This piece holds the motor, rear bearing and brake of a robot's shoulder drive in line with its reducer. z = 0 is the underside of the reducer's flange; everything below lies at negative z.

- Reducer: flange Ø175, twelve M6 on Ø158 from 15°, body Ø140 down to −40. Its grease must stay in.
- Cast arm: Ø145 pilot bore below a face at −4. The reducer's screws clamp the carrier there.
- Stator: steel, Ø115, −48.5 to −73.5, windings 6.5 mm longer at each end. A notch 3.2 mm wide and 0.5 mm deep runs along its rim at 0°. Torque 4.3 N m, peak 8.6. The 200 V motor's earth reaches the arm through this piece.
- Bearing: 70 × 85 × 7, −81.5 to −88.5.
- Brake: face at −90, nose Ø81 × 1.2, three M3 on Ø100 from 60°.
- Motor terminal: 5 × 13.9 mm, radius 48, at 240°, passing rearward.

The clamped joint passes 841 N m at peak. The motor runs hot inside a sealed arm. 1,000 a year.

Reducer, stator, bearing and brake must share one axis, so their seats belong in one turned piece. Aluminium 6061-T6 carries the motor's heat to the arm.

A 4 mm flange lies between reducer and arm. At 10 kN a screw, friction passes 12 × 10,000 × 0.15 × 0.079 ≈ 1,420 N m, above the 841 N m peak. A groove at the flange's mouth takes an O-ring of 1.5 mm cord round the reducer's body.

The stator is shrunk into a bore 0.09 mm smaller, in a wall 4 mm thick. Aluminium grows faster than steel: 0.09 / (115 × 11×10⁻⁶) ≈ 71 K of warming loosens the fit. Retaining compound then carries the heat, and a radial M3 set screw in the stator's notch holds the torque and carries the earth. The aluminium stays bare, since anodising would insulate it.

The back wall is 8.5 mm thick: 7 mm for the bearing and a 1.5 mm lip, whose bore centres the brake. A slot lets the motor terminal through.

CAD program (FreeCAD, mm):

```python
"""Heavy motor carrier."""

import math
import FreeCAD as App
import Part
from FreeCAD import Vector

CLEAR = {3: 3.4, 4: 4.5, 5: 5.5, 6: 6.6, 12: 13.5}
PLAY = 0.04  # of pilots and bonded seats
CAST_PLAY = 0.1  # of pilots in the links' milled bores
SHRINK = 0.09  # of a stator in its carrier; when hot, retaining compound carries its heat, and a set screw its torque and earth
LEAD_IN = 0.5
BOLTS = 12
BOLT_START = 15
BEARING_W = 7
BACK_WALL = 8.5
BRAKE_SCREW_START = 60
SOCKET_ANGLE = {"motor": 240}
TERMINAL_SLOT = (5.6, 12)  # width, and length between centres
O_RING_CORD = 1.5


class Drive:
    """One size of joint cartridge: catalogue sizes, and the levels along its axis that follow from them."""

    def __init__(self, flange_d, pcd, bolt, body_d, depth, motor_d, stack, overhang, socket_r, bearing, brake_pcd,
                 carrier_t, pilot_d, can_d):
        self.flange_d = flange_d
        self.pcd = pcd
        self.bolt = bolt
        self.body_d = body_d
        self.depth = depth
        self.motor_d = motor_d
        self.stack = stack
        self.overhang = overhang
        self.socket_r = socket_r
        self.bearing = bearing
        self.brake_pcd = brake_pcd
        self.carrier_t = carrier_t
        self.pilot_d = pilot_d
        self.can_d = can_d
        self.stack_top = -self.depth - 2 - self.overhang
        self.stack_low = self.stack_top - self.stack
        self.wall_z = self.stack_low - self.overhang - 1.5
        self.back_z = self.wall_z - BACK_WALL


HEAVY = Drive(  # the shoulder drive
    flange_d=175, pcd=158, bolt=6, body_d=140, depth=40,
    motor_d=115, stack=25, overhang=6.5, socket_r=48, bearing=(70, 85), brake_pcd=100,
    carrier_t=4, pilot_d=145, can_d=123)


def polar(radius, angle):
    return radius * math.cos(math.radians(angle)), radius * math.sin(math.radians(angle))


def circle_of(pcd, count, start=0):
    return [polar(pcd / 2, start + 360 * k / count) for k in range(count)]


def turned(profile):
    """A solid of revolution through (diameter, z) corners."""
    points = [Vector(diameter / 2, 0, z) for diameter, z in profile]
    face = Part.Face(Part.makePolygon(points + points[:1]))
    return face.revolve(Vector(0, 0, 0), Vector(0, 0, 1), 360)


def drilled(z, points, d, depth):
    """Holes down from a level."""
    return [Part.makeCylinder(d / 2, depth, Vector(x, y, z - depth)) for x, y in points]


def brake_pilot(d):
    return d.bearing[1] - 4


def carrier_profile(d):
    pilot, step, groove = d.pilot_d - CAST_PLAY, -d.depth - 4, d.body_d + 1.6 * O_RING_CORD
    stator, coils, race = d.motor_d - SHRINK, d.motor_d - 3.2, d.bearing[1] + PLAY
    return [(d.flange_d, 0), (d.flange_d, -d.carrier_t), (pilot, -d.carrier_t), (pilot, step + 0.5), (pilot - 1, step), (d.can_d, step),
            (d.can_d, d.back_z + 1), (d.can_d - 2, d.back_z), (brake_pilot(d), d.back_z), (brake_pilot(d), d.wall_z - BEARING_W), (race, d.wall_z - BEARING_W),
            (race, d.wall_z - LEAD_IN), (race + 1, d.wall_z), (coils, d.wall_z), (coils, d.stack_low), (stator, d.stack_low),
            (stator, -d.depth - 1 - LEAD_IN), (stator + 1, -d.depth - 1), (d.body_d + PLAY, -d.depth - 1), (d.body_d + PLAY, -2), (groove, -2), (groove, -0.3), (groove + 0.6, 0)]


def brake_screws(d):
    return circle_of(d.brake_pcd, 3, BRAKE_SCREW_START)


def terminal_slot(d):
    """The cutter for the motor's terminals, through the back wall."""
    x, z = d.socket_r, d.back_z
    r, h = TERMINAL_SLOT[0] / 2, TERMINAL_SLOT[1] / 2
    a, b = Vector(x + r, -h, z), Vector(x + r, h, z)
    c, e = Vector(x - r, h, z), Vector(x - r, -h, z)
    outline = Part.Wire([
        Part.LineSegment(a, b).toShape(),
        Part.Arc(b, Vector(x, h + r, z), c).toShape(),
        Part.LineSegment(c, e).toShape(),
        Part.Arc(e, Vector(x, -h - r, z), a).toShape(),
    ])
    slot = Part.Face(outline).extrude(Vector(0, 0, BACK_WALL))
    slot.rotate(Vector(0, 0, 0), Vector(0, 0, 1), SOCKET_ANGLE["motor"])
    return slot


d = HEAVY

carrier = turned(carrier_profile(d))
cutters = drilled(0, circle_of(d.pcd, BOLTS, BOLT_START), CLEAR[d.bolt], d.carrier_t)
cutters += drilled(d.wall_z, brake_screws(d), 3, BACK_WALL)
cutters.append(terminal_slot(d))
cutters.append(Part.makeCylinder(3 / 2, 10, Vector(d.can_d / 2 - 6, 0, d.stack_low + d.stack / 2), Vector(1, 0, 0)))
for cutter in cutters:
    carrier = carrier.cut(cutter)

result = carrier
Part.show(result)
```
